- Carries the stator of an 800 W spindle motor and passes about 120 W of heat to air blown along its outside.
- Measure from its front end face, rearward. The rear housing's lugs bear on its other end, at 147.
- Stator: steel, Ø52, from 35 to 105, held by friction against a stop at its front. End turns of Ø47 stand out on both sides, up to 20 mm long.
- Front housing: spigot Ø50.98, 8 long. Its flange is Ø57 with four lugs 8 wide; the air leaves between them.
- Rear housing: plug Ø52, pressed in from 138 to 147.
- M3 screws on radius 28.5, four at each end, 90° apart. They reach 6 mm in at the front and 9 mm at the rear.
- Around it: a steel tube of 62 bore, shrunk on. It must not squeeze the front spigot's seat.
- Dusty air. 3,000 needed yearly.

Heat has to cross from a Ø52 stator to air inside a 62 mm tube. The extrusion has a floor of Ø55 and 36 fins, 1.1 thick and 3.5 deep, which more than double the surface of a plain tube. Four ribs, 6 wide, hold the M3 threads. Milling these ducts from bar would take far longer than sawing a 6063 profile.

The bore is 51 at the front and 51.94 from 35 on. The step stops the stator, and all seats are cut from one end. Aluminium outgrows steel by about 0.0006 mm per kelvin on this diameter, so the 0.06 mm interference lasts for some 100 K of warming.

The fin tips are turned to 61.96, since the stator swells them until they just bear on the tube, except on two lands of 62.06, at 20.5 and 118.5, each 12 long. There the core is hollow and gives, and the spigot's seat stays round. Over the first 12 mm the fins are cut down to Ø57, so that air from all ducts can reach the four outlets.

The part in CadQuery (millimetres):

```python
"""Finned core."""

import math

import cadquery as cq

SHRINK_FIT = 0.06  # interference of sleeve, stator and rear housing with the core
EDGE = 0.3  # broken edges
SCREW_D = 3
SCREW_CORE = 2.5
SCREW_N, SCREW_R = 4, 28.5
TAP_DEEP = 10
TAP_ROOM = 2
SLEEVE_D = 65
SLEEVE_BORE = 62
FLANGE_D = 57
LUG_W = 8
LUG_T = 4
SPIGOT_D = 51
TAIL_END = 17
STATOR_D = 52
STACK_L = 70
CUFF = 2.5
COIL_L = 17
COIL_GAP = 2.5  # from the end turns to either housing
STACK_AT = TAIL_END + COIL_GAP + COIL_L + CUFF
COIL_END_AT = STACK_AT + STACK_L + CUFF + COIL_L
REAR_L = 23
REAR_LUG_T = 3
REAR_AT = COIL_END_AT + COIL_GAP
REAR_END_AT = REAR_AT + REAR_L
CORE_AT = LUG_T
CORE_L = REAR_END_AT - REAR_LUG_T - CORE_AT
CORE_D = SLEEVE_BORE - 0.04  # stator and rear housing swell it by 0.055, so that it bears there too
LAND_D, LAND_L = SLEEVE_BORE + SHRINK_FIT, 12
LANDS_FROM = [z - CORE_AT for z in (STACK_AT - CUFF - LAND_L, COIL_END_AT - LAND_L / 2)]
DUCT_FLOOR_D, RIB_W, FIN_W, FIN_N, FIN_FILLET = 55, 6, 1.1, 44, 0.6
FIN_SETBACK = 12  # the fins end short of the four outlets, which stay clear


def core_section(d, length):
    """The extrusion: ribs for the screws, and fins between the air ducts."""
    section = cq.Workplane("XY").circle(DUCT_FLOOR_D / 2).extrude(length)
    for count, width, first in ((SCREW_N, RIB_W, 0), (FIN_N, FIN_W, 180 / FIN_N)):
        section = section.union(
            cq.Workplane("XY").polarArray(d / 2, first, 360, count).rect(d / 4, width).extrude(length)
        )
    section = (
        section.edges("|Z")
        .filter(lambda e: abs(math.hypot(e.Center().x, e.Center().y) - DUCT_FLOOR_D / 2) < 1e-3)
        .fillet(FIN_FILLET)
    )
    return section.intersect(cq.Workplane("XY").circle(d / 2).extrude(length))


core = core_section(LAND_D, CORE_L)

# the tips are turned down, except at the lands
tips = cq.Workplane("XY").circle(CORE_D / 2 + FIN_W).circle(CORE_D / 2).extrude(CORE_L)
for z in LANDS_FROM:
    tips = tips.cut(cq.Workplane("XY", origin=(0, 0, z)).circle(CORE_D / 2 + 2 * FIN_W).extrude(LAND_L))
core = core.cut(tips)

outlets = (
    cq.Workplane("XY")
    .circle(SLEEVE_D / 2)
    .circle(FLANGE_D / 2)
    .extrude(FIN_SETBACK)
    .cut(
        cq.Workplane("XY")
        .polarArray(SCREW_R, 0, 360, SCREW_N)
        .rect(SLEEVE_D / 2, LUG_W)
        .extrude(FIN_SETBACK)
    )
)
core = core.cut(outlets)

# spigot and stator bores, with their rims broken
spigot_r, stator_r = SPIGOT_D / 2, (STATOR_D - SHRINK_FIT) / 2
bore = (
    cq.Workplane("XZ")
    .polyline(
        [
            (0, 0),
            (spigot_r + EDGE, 0),
            (spigot_r, EDGE),
            (spigot_r, STACK_AT - CORE_AT),
            (stator_r, STACK_AT - CORE_AT),
            (stator_r, CORE_L - EDGE),
            (stator_r + EDGE, CORE_L),
            (0, CORE_L),
        ]
    )
    .close()
    .revolve(360, (0, 0, 0), (0, 1, 0))
)
core = core.cut(bore)

for face, way in ((0, 1), (CORE_L, -1)):
    for d, deep in ((SCREW_D, TAP_DEEP), (SCREW_CORE, TAP_DEEP + TAP_ROOM)):
        core = core.cut(
            cq.Workplane("XY", origin=(0, 0, face))
            .polarArray(SCREW_R, 0, 360, SCREW_N)
            .circle(d / 2)
            .extrude(way * deep)
        )

result = core
```
